- Couples two hexagonal shafts end to end, so that the rotor of a slewing drive is held still from below.
- Datum: the rotor's shoulder, measuring down the axis.
- Rotor: a hexagon 34.95 across flats, from 0 to 17 mm.
- Lower shaft: a hexagon 34.9 across flats, starting at 17.5 mm and 22 mm long.
- Fixing: both hexagons are bedded in retaining compound, which takes up their play and holds the coupling up against the shoulder.
- Room: a round cavity of 56 mm bore that turns about the coupling and ends 37.2 mm below the shoulder.
- Torque: up to 1,430 N·m, both ways, with frequent reversals.
- Inside a closed housing. Two a year.

The cavity leaves no room for flanges or keys, so one sleeve with a hexagonal hole right through takes both shafts. It is turned from 42CrMo4 and the 35 mm hexagon is broached in one pass, which keeps the two ends in line with each other.

At 36 mm long, the sleeve covers all 17 mm of the rotor's hexagon and 18.5 mm of the lower one. It stops 1.2 mm above the cavity's floor. Only the retaining compound keeps it there: the hole is 0.05 mm wider than the rotor's hexagon and 0.1 mm wider than the lower one, so a sleeve fitted dry would slide down onto the turning floor, and knock at every reversal. The outside is 54 mm, 1 mm clear of the turning wall.

The hexagon's corners reach 40.4 mm across, so 6.8 mm of wall is left. In torsion it sees about 67 MPa. The flats work harder: spread evenly over the loaded half of each flat, 1,430 N·m on the shorter engagement presses with about 275 MPa. That rules out mild steel and suits quenched and tempered stock with a yield of 750 MPa. Nickel plating keeps rust off.

The model, in FreeCAD:

```python
"""Base socket."""

from math import cos, pi, sin

import FreeCAD as App
import Part
from FreeCAD import Vector

HEXAGON = 35
SOCKET_D = 54
SOCKET_L = 36


def hexagon_hole(across_flats, t):
    r = across_flats / 2 / cos(pi / 6)
    corners = [Vector(r * cos(i * pi / 3), r * sin(i * pi / 3), 0) for i in range(6)]
    hexagon = Part.Face(Part.makePolygon(corners + corners[:1]))
    return hexagon.extrude(Vector(0, 0, t))


socket = Part.makeCylinder(SOCKET_D / 2, SOCKET_L)
rims = [e for e in socket.Edges if isinstance(e.Curve, Part.Circle)]
socket = socket.makeChamfer(1, rims)
socket = socket.cut(hexagon_hole(HEXAGON, SOCKET_L))

result = socket
Part.show(result)
```
